- Holds a nine-pin D-sub socket beside a stage's motor and encloses its soldered leads.
- It stands on a flat plate, which closes its open side. Datum: the plate's face (depth 0), the bench (height 0) and the socket's mounting plane (distance 0, counted away from the plug).
- Socket: centre at depth 16, height 18, its long side along the depth. Body 19.3 x 10.7 mm, flange 30.8 x 12.5 mm, two M3 posts 25 mm apart, solder cups 7 mm long. It is soldered outside, then pushed in.
- Two M3 screws come through the plate at height 4.5, distances 4.5 and 15, and reach 6.3 mm in.
- The motor lead enters opposite the plate through a grommet for a 7 mm hole in a 2 mm wall. Another lead comes through the plate.
- 65 and 80 mm of lead fold up inside.
- The motor's side is at distance 20.8. 400 a year.

Most of this part is room for folded leads, so it is a deep cup milled from one 6061-T6 block, then tumbled and anodised. Outside it is 32 mm deep, 19.5 mm wide and 24.5 mm high, which leaves 1.3 mm beside the motor.

The room is 13.5 x 16.5 mm and 30 mm deep. Its 4.2 mm corners let an 8 mm cutter reach the floor. The floor is 2 mm thick, as the grommet needs, with a 7 mm hole in its middle.

The socket's wall is 4 mm, so the M3 posts get 4 mm of thread. The cut-out is 19.6 x 11 mm, just larger than the socket's body, and both leads can be drawn out through it for soldering.

The room sits high in the block. That leaves 6 mm of solid metal under it for the two M3 threads, 7.5 mm deep, which hold the box to the plate. The box starts 1.5 mm above the bench.

The model, in CadQuery:

```python
"""Connector box. A cup whose mouth, at z = 0, the plate closes; depth runs along -z.

y is the height above the bench. The socket's mounting plane is x = -50, and distance runs from it along -x.
"""

from math import radians, tan
import cadquery as cq

PITCH = {2: 0.4, 3: 0.5, 4: 0.7, 6: 1.0}
POINT = 140  # carbide drills
BOX_LEN, BOX_W, BOX_H, BOX_R, BOX_Y, BOX_Z = 32, 19.5, 24.5, 2, -50, 1.5
DSUB_X = 16
DSUB_Z = 18
DSUB_POSTS = 25
BOX_WALL, BOX_SKIN, ROOM_H, ROOM_R = 4, 2, 16.5, 4.2  # the room takes the slack of the leads
CUTOUT_W, CUTOUT_H, CUTOUT_R, CUTOUT_DEPTH = 19.6, 11, 3.2, 8
BOX_SCREWS = [(BOX_Y - 4.5, BOX_Z + 3), (BOX_Y - 15, BOX_Z + 3)]
BOX_TAP = 7.5
ROOM_W = BOX_W - BOX_WALL - BOX_SKIN
LEAD_Y, LEAD_Z = BOX_Y - BOX_WALL - ROOM_W / 2, BOX_Z + BOX_H - BOX_SKIN - ROOM_H / 2
GROMMET_D = 7


def pilot_depth(m, depth):
    return depth + 2 * PITCH[m]


def tapped(m, depth):
    """A blind tapped hole with its pilot, below z = 0."""
    r = (m - PITCH[m]) / 2
    bottom = -pilot_depth(m, depth)
    return (
        cq.Workplane("XZ")
        .polyline([
            (0, 0),
            (m / 2, 0),
            (m / 2, -depth),
            (r, -depth),
            (r, bottom),
            (0, bottom - r / tan(radians(POINT / 2))),
        ])
        .close()
        .revolve(360, (0, 0, 0), (0, 1, 0))
    )


box = (
    cq.Workplane("XY")
    .box(BOX_W, BOX_H, BOX_LEN, centered=False)
    .translate((BOX_Y - BOX_W, BOX_Z, -BOX_LEN))
    .edges("|Y and <Z")
    .fillet(BOX_R)
)

lead = cq.Workplane("XY", origin=(LEAD_Y, LEAD_Z, 0))
room = lead.rect(ROOM_W, ROOM_H).extrude(BOX_SKIN - BOX_LEN).edges("|Z").fillet(ROOM_R)
grommet = lead.circle(GROMMET_D / 2).extrude(-BOX_LEN - 1)
box = box.cut(room).cut(grommet)

for x, y in BOX_SCREWS:
    box = box.cut(tapped(3, BOX_TAP).translate((x, y, 0)))

face = cq.Workplane("YZ", origin=(BOX_Y, DSUB_Z, -DSUB_X))
cutout = face.rect(CUTOUT_H, CUTOUT_W).extrude(-CUTOUT_DEPTH).edges("|X").fillet(CUTOUT_R)
posts = face.rarray(1, DSUB_POSTS, 1, 2).circle(3 / 2).extrude(-CUTOUT_DEPTH)
box = box.cut(cutout).cut(posts)

result = box
```
